- The soft surface of a mecanum roller, the only thing that touches the floor.
- The wheel rolls on a circle of 97 mm. Twelve rollers stand 30° apart, with axes at 45° to the axle and 41 mm from it at their middles.
- It sits on a nylon core 37.2 mm long, a barrel of 10 mm in the middle and 9.4 mm at the ends. The core's end faces run against the hub and must stay free.
- The car must roll smoothly, with no bump from one roller to the next.
- Load up to 20 N on one roller; indoor floors that must not be scratched.
- Yearly need: 24,000, at 48 per car.

The outline follows from the rolling circle. In the middle, 48.5 − 41 leaves 7.5 mm of radius, so the tread is 15 mm thick. Toward the ends the slanted axis moves away from the axle and the tread has to thin. At 17.4 mm from the middle, a thickness of 11.6 mm brings it back to the circle. One arc through these points stays on it to within a few hundredths.

Length decides the smoothness. Each roller must reach at least 15° round the wheel to either side, which takes about 33.3 mm. I make it 34.8 mm, which reaches 15.7°, so neighbours overlap. That also leaves 1.2 mm of bare core at each end.

TPU grips, wears well and doesn't scratch. I mould it straight onto the core, in a grade that bonds to nylon, and the barrel locks it lengthwise. Its wall is 2.5 mm in the middle and still about 1.1 mm at the ends.

The part in FreeCAD (millimetres):

```python
"""Roller tread. Its arc lies on the wheel's rolling circle."""

import FreeCAD as App
import Part
from FreeCAD import Vector

TREAD_L, TREAD_D, TREAD_END_D = 34.8, 15, 11.6
CORE_L = 37.2
CORE_D = 10
CORE_END_D = 9.4

end = TREAD_L / 2
neck = CORE_D / 2 - (CORE_D - CORE_END_D) / 2 * TREAD_L / CORE_L

arc = Part.Arc(
    Vector(TREAD_END_D / 2, 0, -end),
    Vector(TREAD_D / 2, 0, 0),
    Vector(TREAD_END_D / 2, 0, end),
).toShape()
bore = Part.makePolygon([
    Vector(TREAD_END_D / 2, 0, end),
    Vector(neck, 0, end),
    Vector(CORE_D / 2, 0, 0),
    Vector(neck, 0, -end),
    Vector(TREAD_END_D / 2, 0, -end),
])
profile = Part.Face(Part.Wire([arc] + bore.Edges))
tread = profile.revolve(Vector(0, 0, 0), Vector(0, 0, 1), 360)

result = tread
Part.show(result)
```
